This piece sits under a model yacht's foredeck, round a hatch. Datum: on the centreline, x aft from the front of the hatch's sealing tape.
- The deck is 1.2 mm ASA, with a crown of 180 mm radius.
- Its opening runs from x = 8 to 90 mm, 76 mm wide in front and 92 mm behind, with 6 mm corners.
- The hatch cover is 0.4 mm smaller all round and must lie flush on this piece.
- A jib sheet's lead stands at x = 107 mm, with a 3.8 mm shank through the deck.
- When the winch stalls, the sheet's hook is pulled down on that lead with 144 N.
- Fingers and a winch, 54.5 × 20 mm over its ears, must pass through the opening.
- Wet; 60 a year.

Two jobs lie close together: a rest for the cover and a backing for the lead, which is only 17 mm behind the opening. One piece does both.

The ring is 10 mm wide. Half is bonded under the deck and half shows in the opening, so the cover rests on 4.6 mm all round and the hatch stays wide. Behind it the ring runs on into a pad 30 × 70 mm with a 4.2 mm hole for the shank.

The 144 N sets the thickness. At 1.5 mm, bonded under 1.2 mm of deck, the pair is 2.7 mm thick, and (2.7 / 1.2)³ makes it about 11 times as stiff as the deck alone.

It is ASA like the deck, to bond and expand with it. The outline is cut flat, then warmed and laid over a form of the crown.

The part in CadQuery (millimetres):

```python
"""Fore hatch ledge."""

import cadquery as cq

WALL = 1.2
BOND = 0.05  # glue line
STEP = 512  # where the foredeck ends on the side decks
FOREDECK = [  # x, height of the crown, its radius, width of the shoulder
    (12, 22, 30, 4), (100, 27, 70, 15), (200, 27, 150, 18), (270, 27.4, 180, 18), (300, 28, 180, 18),
    (400, 30, 180, 17), (420, 30.4, 180, 17), (470, 37, 135, 14), (STEP, 43, 105, 12)]
FORE_HATCH = (FOREDECK, 302, 400, 45, 55, 16)
HATCH_R = 14
LEDGE_W = 10
FORE_LEDGE_T, LEAD_PAD, LEAD_PAD_HOLE = 1.5, (30, 70, 3), 4.2  # the fore ledge runs on under the jib sheet's lead as a pad: length, width, corner radius
JIB_LEAD_X = 409
INSIDE = WALL + BOND
FAR = 200  # past any section of the hull


def fair(rows, x):
    """A row at x, on smooth curves through the given rows; straight on beyond their ends."""
    def slope(i, j):
        near = rows[max(i - 1, 0):i + 2]
        rates = [(b[j] - a[j]) / (b[0] - a[0]) for a, b in zip(near, near[1:])]
        if len(rates) == 1 and len(rows) > 2:
            return (3 * rates[0] - slope(1 if i == 0 else i - 1, j)) / 2
        return 2 * rates[0] * rates[-1] / (rates[0] + rates[-1]) if rates[0] * rates[-1] > 0 else 0

    k = min(max(sum(r[0] <= x for r in rows) - 1, 0), len(rows) - 2)
    a, b, columns = rows[k], rows[k + 1], range(1, len(rows[0]))
    h = b[0] - a[0]
    t = (x - a[0]) / h
    if not 0 <= t <= 1:
        end = k + (t > 1)
        return [rows[end][j] + slope(end, j) * (x - rows[end][0]) for j in columns]
    return [(1 + 2 * t) * (1 - t) ** 2 * a[j] + t * (1 - t) ** 2 * h * slope(k, j)
            + t * t * (3 - 2 * t) * b[j] + t * t * (t - 1) * h * slope(k + 1, j) for j in columns]


def hatch_outline(hatch, inset):
    """A block within the tape's outer edge, or a line so far inside it; x from the hatch's front."""
    _, front, back, front_half, back_half, _ = hatch
    length, spread = back - front, (back_half - front_half) / (back - front)
    ends = [(x, front_half + spread * x - inset) for x in (inset, length - inset)]
    return (
        cq.Workplane("XY")
        .polyline([(x, -y) for x, y in ends] + ends[::-1])
        .close()
        .extrude(-hatch_radius(hatch) / 2)
        .edges("|Z")
        .fillet(max(HATCH_R - inset, 4))
    )


def hatch_radius(hatch):
    return fair(hatch[0], hatch[1])[1]


def crowned(outline, hatch, low, thickness):
    """A sheet of that outline, rolled to the deck's crown; its underside lies low over the deck's surface."""
    radius = hatch_radius(hatch)
    return (
        cq.Workplane("YZ", origin=(0, 0, -radius))
        .circle(radius + low + thickness)
        .circle(radius + low)
        .extrude(FAR)
        .intersect(outline)
    )


def hatch_frame(hatch, outer, inner):
    return hatch_outline(hatch, outer).cut(hatch_outline(hatch, inner))


hatch = FORE_HATCH
thickness = FORE_LEDGE_T
lead_x = JIB_LEAD_X

# Under the edge of the opening; the cover lies on it, and its pad backs the deck round a sheet's lead
pad_length, pad_width, pad_r = LEAD_PAD
pad = (
    cq.Workplane("XY", origin=(lead_x - hatch[1], 0, 0))
    .rect(pad_length, pad_width)
    .extrude(-hatch_radius(hatch) / 2)
    .edges("|Z")
    .fillet(pad_r)
    .faces(">Z")
    .workplane(origin=(lead_x - hatch[1], 0, 0))
    .hole(LEAD_PAD_HOLE)
)
ledge = hatch_frame(hatch, (hatch[5] - LEDGE_W) / 2, (hatch[5] + LEDGE_W) / 2).union(pad)

result = crowned(ledge, hatch, -INSIDE - thickness, thickness)
```
